Each leg of a toy robot swings from the pelvis on one axle, which turns with the thigh. Distances run outwards from the robot's middle plane, in mm.

- Pelvis: two plastic ribs, 5.25 to 7.25 and 20.1 to 22.9, with bores of 4.2. The other leg's axle mirrors this one, so nothing may cross the middle.
- Thigh: a clearance hole of 4.16 in its inner side, and a blind seat of 3.95 from 47 to 55, which must grip the axle.
- The axle goes in from the middle, before the leg is laid in the pelvis, and may not work outwards.
- Motion: 12° each way, one or two steps a second.
- Worst load: a child pushes the foot sideways with 20 N, 183.5 below the axle.
- Needed: 200,000 a year.

The sideways push bends the axle where it leaves the pelvis: 20 × 183.5 = 3,670 N mm. A 4 mm rod has a section modulus of 6.28 mm³, so the stress is 584 MPa. Soft wire would stay bent. Boron steel, hardened to 40 HRC, yields at roughly 1,100 MPa and keeps the bores small.

I head it from wire, which wastes almost nothing at 200,000 a year. The shank is 50 mm long, from 5 to 55 mm out. Its last 8 mm presses into the thigh's seat with 0.05 mm of interference, and a small chamfer leads it in.

The head is 7 mm across and 1.6 mm high. It sits 0.25 mm inside the first rib, so the axle turns freely but cannot work outwards. Its top is 3.4 mm from the middle plane, clear of the other axle. Zinc plating keeps rust off; the parts are baked afterwards, as hardened steel can turn brittle in plating.

CAD program (build123d, mm):

```python
"""Hip axle, along Z. Z = 0 is under the head, 5 mm out from the robot's middle plane; +Z points outwards."""

import math
from build123d import *

def both(half):
    """A closed outline from its half (u, v, corner) on the + side; points on the centre line count once."""
    return [*half, *((-p[0], *p[1:]) for p in reversed(half) if p[0])]


TOP = Plane.XY
HIP_AXLE, HIP_AXLE_HEAD = (4, 5, 55), (7, 1.6)  # diameter, under the head, tip


def filleted(points, inset, h):
    """For each corner (u, v) or (u, v, radius) of an outline set in by inset: where its fillet starts, the corner, where the fillet ends, and its centre."""
    spots = [Vector(p[0], p[1], h) for p in points]
    turn = math.copysign(1, sum(a.X * b.Y - b.X * a.Y for a, b in zip(spots, spots[1:] + spots[:1])))
    ways = [(b - a).normalized() for a, b in zip(spots, spots[1:] + spots[:1])]
    corners = []
    for p, spot, u, v in zip(points, spots, ways[-1:] + ways[:-1], ways):
        bend = math.atan2(u.cross(v).Z, u.dot(v))
        spot += Vector(-u.Y - v.Y, u.X + v.X) * (turn * inset / (1 + u.dot(v)))
        r = max(p[2] - inset * math.copysign(1, bend * turn), 0.3) if p[2:] and p[2] else 0
        back = r * math.tan(abs(bend) / 2)
        corners.append((spot - u * back, spot, spot + v * back, spot - u * back + Vector(-u.Y, u.X) * math.copysign(r, bend)))
    return corners


def outline(points, inset=0.0, h=0.0, crowned=False):
    """That outline as a wire at height h; crowned makes parabolas of the long arcs."""
    corners, edges = filleted(points, inset, h), []
    for (a, spot, b, centre), (c, *_) in zip(corners, corners[1:] + corners[:1]):
        if a != b:
            edges.append(Edge.make_bezier(a, spot, b) if crowned and (a - centre).length > 8 else Edge.make_tangent_arc(a, spot - a, b))
        edges.append(Edge.make_line(b, c))
    return Wire(edges)


def stand(plane, at, h=0.0, way=1):
    """The plane at (u, v) and height h of another, looking along it or against it."""
    return Plane(plane.from_local_coords((at[0], at[1], h)), plane.x_dir, plane.z_dir * way)


def turned(profile, plane=TOP, at=(0, 0), inset=0.0):
    """A revolve of corners (radius, height, fillet) that start and end on the axis, or close a ring."""
    solid = profile[0][0] == 0
    face = Face(outline(both(profile) if solid else profile, inset, crowned=True))
    if solid:
        face = face.split(Plane.YZ, Keep.TOP)
    return stand(plane, at).location * Rot(0, 0, 37) * Solid.revolve(Plane.XZ * face, 360, Axis.Z)


(d, start, end), (head, high) = HIP_AXLE, HIP_AXLE_HEAD
with BuildPart() as axle:
    add(turned([(0, -high), (head / 2, -high, 0.4), (head / 2, 0), (d / 2, 0), (d / 2, end - start - 0.5), (d / 2 - 0.4, end - start), (0, end - start)]))

result = axle.part
```
